At each end of a linear guide's block, this cap lifts 2.381 mm balls out of the rail's groove and turns them back into a return bore, at block speeds up to 2 m/s. From the block's middle plane and table face (out / down), the loaded row is at 6.3 / 7.3 mm, the 2.6 mm bore at 11.1 / 7.3 mm, and between them sits a half-round inner guide of 1.61 mm radius, 3.68 mm long over its ribs; the rail is 12 mm wide with its top at 5 mm, and its groove has a 0.8 mm slot reaching in to 4.25 mm. The cap mates with 1.5 mm holes, 1.2 mm deep, at 11.5 / 2.5 mm, M1.6 screws at 7.2 / 3.3 mm, a seal plate with 1.2 mm holes at 11 / 5.9 mm and a grease inlet at 0 / 3.3 mm, and it holds a 0.5 mm wire hook of 4.5 mm radius about the turn's axis, which a knee of 1 mm radius joins to the wire's straight run at 4.65 / 7.3 mm; 200,000 a year, within 27 by 10 mm.

Balls slide along the turn, so I choose acetal, injection moulded. Channels, seats and slits all open along the rail's direction, so two mould halves form them without slides.

The turn's channel is 2.7 mm wide, which gives a ball 0.16 mm a side. Its far wall lies 3.75 mm from the block. Adding 0.5 mm of plastic and the 0.5 mm wire gives a cap 4.8 mm thick.

A scoop fills the rail's groove with 0.14 mm of clearance. Its 0.5 mm nose reaches into the slot and starts 1.1 mm from the block, under the balls' path, so a ball meets the wall behind it at 20 degrees.

The wire's slits are 0.6 mm wide, with nibs 0.46 mm apart to grip it. Pegs of 1.58 mm press into their holes, and 1.16 mm pilots centre the seal. Grooves 0.3 mm deep lead grease from a 1 mm hole to the guides. Pockets 3.3 mm deep core the thick places.

The part in build123d (millimetres):

```python
"""End cap. The face that lies on the block's body is at Z = 0; Y counts down from the block's table face."""

from build123d import *

RAIL_W = 12
RAIL_H = 8
HEIGHT = 13  # carriage top to rail foot
RAIL_Z = HEIGHT - RAIL_H
TRACK_X, TRACK_Z = 6.3, 7.3
TURN_R = 2.4
TURN_D = 2.7
TURN_X = TRACK_X + TURN_R
BODY_W = 27
BAND_Z = 1
WINDOW_R = 1
SCREW_X, SCREW_Z = 7.2, 3.3
SCREW_CLEAR = 1.8
CAP_W, CAP_T, CAP_Z0, CAP_Z1, CAP_R = 26.4, 4.8, 0.6, 9.8, 0.6
CAP_BAND_W = 16.6
CAP_GAP = 0.3  # round the rail
DRAFT = 0.6
SCOOP_R, SCOOP_ROOT, SCOOP_SWEEP = 1.05, 2.65, 35  # its front edge sweeps back to the root, clear of the balls
NOSE_TIP = 1.1  # from the body; the tip lies under the balls' path
SLIT_W, SLIT_DEPTH = 0.6, 1.9  # takes the wire's hook
NIB_R, NIB_PITCH, NIB_PRESS = 0.3, 3.4, 0.02  # two pairs of ribs in each slit grip the hook
PEG_X, PEG_Z, PEG_D, PEG_H = 11.5, 2.5, 1.5, 1.1  # pressed into the body
PEG_PRESS = 0.08
PEG_CHAMFER = 0.2
PILOT_X, PILOT_Z, PILOT_D, PILOT_H = 11, 5.9, 1.2, 0.7  # pegs that centre the seal plate
PILOT_PLAY = 0.04
OIL_D, OIL_W, OIL_DEPTH, OIL_RING = 1, 0.7, 0.3, 2.4
POCKETS = [(3.4, 2.85, 3.8, 1.7), (10.7, 3.1, 3, 3.2)]  # x, height, width, length of the coring
POCKET_DEPTH, POCKET_R, POCKET_FILLET = 3.3, 0.6, 0.4
GUIDE_R = 1.6
GUIDE_L = 3.6
STUB_W, STUB_H = 2.8, 0.6  # a recess in each end of the seat takes the guide's gate stub
STUB_IN, STUB_OUT = 0.5, 0.2  # how far it reaches toward the bridge and toward the leg's tip
WIRE_D, WIRE_X = 0.5, 4.65
NOSE_X = WIRE_X + WIRE_D / 2  # the wire backs the scoop's nose
HOOK_R = 4.5
KNEE_R = 1
UPRIGHT = (Align.CENTER, Align.MIN)
ABOVE, BELOW = (Align.CENTER, Align.CENTER, Align.MIN), (Align.CENTER, Align.CENTER, Align.MAX)


def pair(x, y):
    return Locations((x, y), (-x, y))


def window(gap):
    """The opening that straddles the rail."""
    with BuildSketch() as opening:
        with Locations((0, RAIL_Z - gap)):
            RectangleRounded(RAIL_W + 2 * gap, RAIL_H, WINDOW_R, align=UPRIGHT)
    return opening.sketch


def cap_outline():
    """The seal plate has the same outline."""
    with BuildSketch() as outline:
        with Locations((0, CAP_Z0)):
            RectangleRounded(CAP_W, CAP_Z1 - CAP_Z0, CAP_R, align=UPRIGHT)
        Trapezoid(CAP_BAND_W + 2 * BAND_Z, BAND_Z, 45, align=UPRIGHT, mode=Mode.SUBTRACT)
    return outline.sketch


def turn_room():
    """The ball's U-turn and the guide's seat, about the turn's axis (Y)."""
    with BuildPart() as room:
        with BuildSketch():
            SlotCenterToCenter(2 * TURN_R, TURN_D)
            Rectangle(2 * GUIDE_R, GUIDE_L)
            split(bisect_by=Plane.YZ, keep=Keep.BOTTOM)
        revolve(axis=Axis.Y, revolution_arc=180)
        with Locations((0, (STUB_OUT - STUB_IN) / 2)):
            Box(STUB_W, STUB_IN + GUIDE_L + STUB_OUT, STUB_H, align=ABOVE)
    return room.part


def scoops():
    """Each runs free in the rail's groove; its nose carries the turn's wall on into the wire slot, to pick the balls up."""
    with BuildPart() as scoop:
        with BuildSketch(Plane.XY.offset(CAP_T)):
            with Locations((TRACK_X, TRACK_Z)):
                Circle(SCOOP_R)
        extrude(amount=-CAP_T, taper=DRAFT)
        split(bisect_by=Plane(Pos(TRACK_X, 0, SCOOP_ROOT) * Rot(Y=-SCOOP_SWEEP)))
        with Locations((NOSE_X, TRACK_Z, NOSE_TIP)):
            Box(TRACK_X - NOSE_X, WIRE_D, CAP_T - NOSE_TIP, align=(Align.MIN, Align.CENTER, Align.MIN))
        mirror(about=Plane.YZ)
    return scoop.part


def slits():
    """Both wire slits, with the curved floor that the hook springs over and the nibs that grip it."""
    with BuildSketch() as floor:
        with Locations((TURN_X, 0)):
            Circle(HOOK_R - WIRE_D / 2)
        split(bisect_by=Plane.YZ.offset(NOSE_X))
        fillet(floor.vertices().group_by(Axis.X)[0], KNEE_R - WIRE_D / 2)
    with BuildPart() as slit:
        with BuildSketch(Plane.XZ.offset(-TRACK_Z)):
            with Locations((WIRE_X, CAP_T - SLIT_DEPTH)):
                Rectangle(BODY_W / 2 - WIRE_X, SLIT_DEPTH, align=Align.MIN)
            with Locations((TURN_X, NOSE_TIP)):
                Rectangle(TURN_X - WIRE_X, CAP_T - NOSE_TIP, align=(Align.MAX, Align.MIN))
            add(floor.sketch, mode=Mode.SUBTRACT)
        extrude(amount=SLIT_W / 2, both=True)
        with Locations((TURN_X, TRACK_Z)), GridLocations(NIB_PITCH, WIRE_D + 2 * (NIB_R - NIB_PRESS), 2, 2):
            Cylinder(NIB_R, CAP_T, align=ABOVE, mode=Mode.SUBTRACT)
        mirror(about=Plane.YZ)
    return slit.part


outer_face = Plane.XY.offset(CAP_T)
with BuildPart() as cap:
    extrude(cap_outline(), CAP_T, taper=DRAFT)
    extrude(window(CAP_GAP), CAP_T, taper=DRAFT, mode=Mode.SUBTRACT)
    add(scoops())
    with pair(TURN_X, TRACK_Z):
        add(turn_room(), mode=Mode.SUBTRACT)
    add(slits(), mode=Mode.SUBTRACT)
    with BuildSketch(outer_face):  # coring
        for x, z, width, length in POCKETS:
            with pair(x, z):
                RectangleRounded(width, length, POCKET_R)
    extrude(amount=-POCKET_DEPTH, taper=DRAFT, mode=Mode.SUBTRACT)
    fillet(cap.edges(Select.LAST).group_by(Axis.Z)[0], POCKET_FILLET)
    with BuildSketch():  # oil way: from the middle, round each screw, to the guides
        SlotCenterPoint((0, SCREW_Z), (SCREW_X, SCREW_Z), OIL_W)
        with Locations((SCREW_X, SCREW_Z)):
            Circle(OIL_RING / 2)
        SlotArc(Edge.make_line((SCREW_X, SCREW_Z), (TURN_X, TRACK_Z - GUIDE_L / 2)), OIL_W)
        mirror(about=Plane.YZ)
    extrude(amount=OIL_DEPTH, mode=Mode.SUBTRACT)
    with pair(SCREW_X, SCREW_Z):
        Hole(SCREW_CLEAR / 2)
    with Locations((0, SCREW_Z)):
        Hole(OIL_D / 2)
    with pair(PEG_X, PEG_Z):
        Cylinder((PEG_D + PEG_PRESS) / 2, PEG_H, align=BELOW)
    with Locations(outer_face), pair(PILOT_X, PILOT_Z):
        Cylinder((PILOT_D - PILOT_PLAY) / 2, PILOT_H, align=ABOVE)
    levels = cap.edges().group_by(Axis.Z)
    chamfer(levels[0] + levels[-1], PEG_CHAMFER)

result = cap.part
```
